Design the inner ring of a truck hub's tapered roller bearing (200,000 a year, greased, -30 to 120 °C). From its back face it is 29.77 mm wide, with an 85.725 mm (+0.025/0) bore on a shaft whose 102 mm shoulder has a fillet of up to 3.5 mm. Around it run 23 rollers, 21 mm long, of 1.7° half-angle, with 1.2 mm corners and large ends ground to a 200 mm sphere; their axes lie at 14.8° and meet on the ring's axis 223 mm in front of the back face, with the large ends 223.5 mm from that point. The ring must guide them endwise with about 0.5 mm of play, taking up to 32 kN across each roller and 1.9 kN toward its large end, and stay captive although they can lift 0.5 mm; at assembly their small ends swing out 1.7 mm to let it in.

The roller axes at 14.8°, less their 1.7° half-angle, give a raceway of 13.1°.

A large rib, 109 mm across, takes the endwise push. Its face is dished 13.6°, so the roller's sphere touches it 200 × sin 1.2° = 4.2 mm from the roller's axis, in the middle of a 2 mm band.

The small rib is 95.6 mm across and stands 2.0 mm above the raceway line. That holds against a 0.5 mm lift, yet the rib is about level with the flanks when they swing out 1.7 mm, so the ring can enter.

Grinding wheels run out in a groove at the foot of each rib, with 0.5 mm root radii against quench cracks. The wall under the small rib's groove is only 2.7 mm, the thinnest place.

The bore's back corner has a 4.5 mm radius to clear the shaft's fillet. The ring is forged 16MnCr5, turned, carburised to 60 HRC and ground, with the raceway honed.

The part in CadQuery (millimetres):

```python
"""Cone."""

from math import cos, radians, sin, tan
import cadquery as cq

BORE = 85.725  # seat for a 3 3/8 in shaft
CONE_W = 29.77
SHAFT_FILLET = 3.5
CONE_CORNER = SHAFT_FILLET + 1
FRONT_CORNER = 0.8
EDGE = 0.4
APEX = 223  # above the cone's back face
CUP_ANGLE = 16.5
TAPER = 1.7  # half the roller's included angle
CONE_ANGLE = CUP_ANGLE - 2 * TAPER
ROLLER_L = 21
LARGE_END = 223.5  # from the apex
SMALL_END = LARGE_END - ROLLER_L
SMALL_RIB_D = 95.6
LARGE_RIB_D = 109
RIB_ANGLE = CONE_ANGLE + 0.5  # the roller's end bears on the middle of the rib's face
RIB_PLAY = 0.5  # small rib to rollers
RELIEF_W, RELIEF_DEPTH, RELIEF_R = 1.4, 0.3, 0.5  # at the foot of the small rib
UNDERCUT_W, UNDERCUT_H, UNDERCUT_R = 1.1, 1.4, 0.5  # at the foot of the large rib; both wheels run out in it
UNDERCUT_RAMP = RIB_ANGLE + 15


def ray(angle, along, off=0):
    """(r, z) on a line that leaves the apex at this angle to the axis, or so far outside it."""
    a = radians(angle)
    return along * sin(a) + off * cos(a), APEX - along * cos(a) + off * sin(a)


def on_rib(foot, r):
    """(r, z) on the face of the rib that rises from this foot."""
    return r, foot[1] + (r - foot[0]) * tan(radians(RIB_ANGLE))


def section(outline):
    """A sketch through corners (r, z, radius)."""
    points = [(r, z) for r, z, _ in outline]
    sketch = cq.Sketch().polygon(points + points[:1])
    for r, z, radius in outline:
        if radius:
            corner = cq.selectors.NearestToPointSelector((r, z, 0))
            sketch = sketch.reset().vertices(corner).fillet(radius)
    return sketch.reset()


def cone_outline():
    small = SMALL_END - RIB_PLAY
    large_foot, small_foot = ray(CONE_ANGLE, LARGE_END), ray(CONE_ANGLE, small, -RELIEF_DEPTH)
    r, z = ray(CONE_ANGLE, LARGE_END - UNDERCUT_W)
    lip = on_rib(large_foot, large_foot[0] + UNDERCUT_H)
    return [
        (BORE / 2, 0, CONE_CORNER),  # back face
        (LARGE_RIB_D / 2, 0, EDGE),  # large rib
        (*on_rib(large_foot, LARGE_RIB_D / 2), EDGE),
        (*lip, 0),  # undercut
        (r, lip[1] - (lip[0] - r) * tan(radians(UNDERCUT_RAMP)), UNDERCUT_R),
        (r, z, 0),  # raceway
        (*ray(CONE_ANGLE, small + RELIEF_W), 0),
        (*ray(CONE_ANGLE, small + RELIEF_W - RELIEF_DEPTH, -RELIEF_DEPTH), RELIEF_R),  # relief
        (*small_foot, RELIEF_R),
        (*on_rib(small_foot, SMALL_RIB_D / 2), EDGE),  # small rib
        (SMALL_RIB_D / 2, CONE_W, EDGE),
        (BORE / 2, CONE_W, FRONT_CORNER),  # front face
    ]


result = (
    cq.Workplane("XZ")
    .placeSketch(section(cone_outline()))
    .revolve(360, (0, 0, 0), (0, 1, 0))
)
```
